A vacuum hose is clamped to this fitting, which leads the gas into an aluminium pump housing and has to stay leak-tight down to 0.0005 mbar. Measured from the housing's face, an M27 × 1.5 thread goes 13.5 mm deep, with an O-ring of 30 × 2 mm round it in a groove 35 mm outside; the far end must be a DN 25 ISO-KF flange: 40 mm across, with a recess 26.2 wide and 2.5 deep, a 3 mm rim and a 15° back for the clamp. It also holds a removable screen, 21.7 mm across and 0.5 thick, under a standard circlip for a 22 mm bore, and sees moist air and oil vapour; 4,000 are needed a year.

Every surface is round but two flats, so the fitting is turned from stainless 304 bar, which needs no coating in vacuum or moist air.

The thread reaches 11 mm deep and does not seal. A 40 mm flange at its top covers the O-ring's groove and presses the ring. A relief below the flange lets the thread screw fully home. Above it, a 34 mm collar has two flats 32 mm apart for a spanner.

The fitting stands 29 mm high. Between collar and flange back the neck is 28 mm thick and about 15 mm long, which is room for the clamp.

The gas way is 20 mm wide. Its outer 8 mm is opened to 22 mm, so the screen drops in from the hose side and rests on the step. A groove 23 mm wide and 1.1 high takes the circlip right above it. The screen comes out for rinsing with the fitting left in place. At that groove the wall is still 2.5 mm.

The part in FreeCAD (millimetres):

```python
"""Inlet port."""

import FreeCAD as App
import Part
from FreeCAD import Vector
from math import radians, tan

PORT_M = 27
PORT_THREAD_L = 11
KF_D, KF_RIM, KF_BACK, KF_RECESS, KF_DEPTH, KF_TUBE = 40, 3, 15, 26.2, 2.5, 28  # DN 25 ISO-KF, ISO 2861
INLET_H = 29
COLLAR_D = 34
COLLAR_Z = (1.5, 9)
COLLAR_FLATS = 32
PORT_BORE = 20
SCREEN_BORE = 22
SCREEN_SINK = 8
SCREEN_T = 0.5
CIRCLIP_GROOVE, CIRCLIP_SLOT, CIRCLIP_Z = 23, 1.1, INLET_H - SCREEN_SINK + SCREEN_T  # DIN 472


def turned(profile):
    """Revolves (radius, z) points about z."""
    points = [Vector(r, 0, z) for r, z in profile]
    face = Part.Face(Part.makePolygon(points + points[:1]))
    return face.revolve(Vector(0, 0, 0), Vector(0, 0, 1), 360)


STUB = [(PORT_M / 2 - 1, -PORT_THREAD_L), (PORT_M / 2, 1 - PORT_THREAD_L), (PORT_M / 2, -3), (PORT_M / 2 - 1.1, -3), (PORT_M / 2 - 1.1, 0)]
KF_TAPER = (KF_D - KF_TUBE) / 2 * tan(radians(KF_BACK))


def port_bore(h):
    return [(KF_RECESS / 2, h), (KF_RECESS / 2, h - KF_DEPTH), (SCREEN_BORE / 2, h - KF_DEPTH), (SCREEN_BORE / 2, h - SCREEN_SINK), (PORT_BORE / 2, h - SCREEN_SINK)]


def port(h):
    low, high = COLLAR_Z
    p = turned([*STUB, (KF_D / 2, 0), (KF_D / 2, low), (COLLAR_D / 2, low), (COLLAR_D / 2, high), (KF_TUBE / 2, high), (KF_TUBE / 2, h - KF_RIM - KF_TAPER),
                (KF_D / 2, h - KF_RIM), (KF_D / 2, h), *port_bore(h), (PORT_BORE / 2, -PORT_THREAD_L)])
    flats = [Part.makeBox(10, COLLAR_D, high - low, Vector(x, -COLLAR_D / 2, low))
             for x in (-COLLAR_FLATS / 2 - 10, COLLAR_FLATS / 2)]
    return p.cut(flats).removeSplitter()


p = port(INLET_H)
groove = Part.makeCylinder(CIRCLIP_GROOVE / 2, CIRCLIP_SLOT, Vector(0, 0, CIRCLIP_Z))

result = p.cut(groove).removeSplitter()
Part.show(result)
```
